- Purpose: cables run through the hollow shaft of a robot's shoulder drive. The shaft turns at up to 300 rpm and would chafe them, so something still must stand between.
- Datum: the motor's outer end face, measured inward.
- The motor's fixed case has a 36.1 mm bore, free from 0 to 10 mm deep. The turning shaft begins there.
- The shaft's bore is 26 mm and runs to 115 mm deep.
- The arm's face, which swings 220 degrees, lies 119 mm deep. Don't touch it.
- Cable bundle: about 10 mm, with loose contacts threaded through one after another. Leave it 20 mm clear.
- Load: only the cables' weight and rubbing. Dry and closed in, under a cap.
- Quantity: 20 a year.

The sleeve can only be held at the motor's end, so it is a long thin tube with a collar. The collar is 36.15 mm across and 7 mm long, a light press fit in the case. It sits from 2 to 9 mm deep, which leaves 1 mm to the turning shaft.

The tube is 24.5 mm outside, so it runs 0.75 mm clear of the shaft all round. It ends 116 mm deep, 1 mm past the shaft's end, so no cable can touch the turning edge, and 3 mm short of the arm. The 21 mm bore gives the bundle its room and leaves a 1.75 mm wall, stiff enough for a 107 mm overhang with no load.

I turn it from 6061-T6 bar. Printed plastic would be cheaper, but at this wall it could bend or creep into the shaft. The edges at the ends are broken, because the cables twist against them as the arm swings.

CAD program (CadQuery, mm):

```python
"""Shoulder cable sleeve. Keeps the cables off the fast hollow shaft.

z runs outward from the middle of the arm; the motor's outer end face lies at z = 221, so a depth is 221 - z.
"""

import cadquery as cq

LEAD_IN = 0.5
PRESS = 0.05  # goes onto a pressed bush
SHOULDER_MOTOR_END = 221
SHOULDER_OUTPUT_Z = 103
SHOULDER_HOLLOW = 26

start, end = SHOULDER_OUTPUT_Z + 2, SHOULDER_MOTOR_END - 2

part = (
    cq.Workplane("XY", origin=(0, 0, start))
    .circle((SHOULDER_HOLLOW - 1.5) / 2)
    .extrude(end - 7 - start)
    .faces(">Z")
    .workplane()
    .circle((36.1 + PRESS) / 2)
    .extrude(7)
    .faces(">Z")
    .workplane()
    .hole(21)
)

# a chamfer on each square outer edge, not in the corner under the collar
result = (
    part.edges("%CIRCLE")
    .filter(lambda e: abs(e.Center().z - (end - 7)) > 0.01 or e.radius() > SHOULDER_HOLLOW / 2)
    .chamfer(LEAD_IN)
)
```
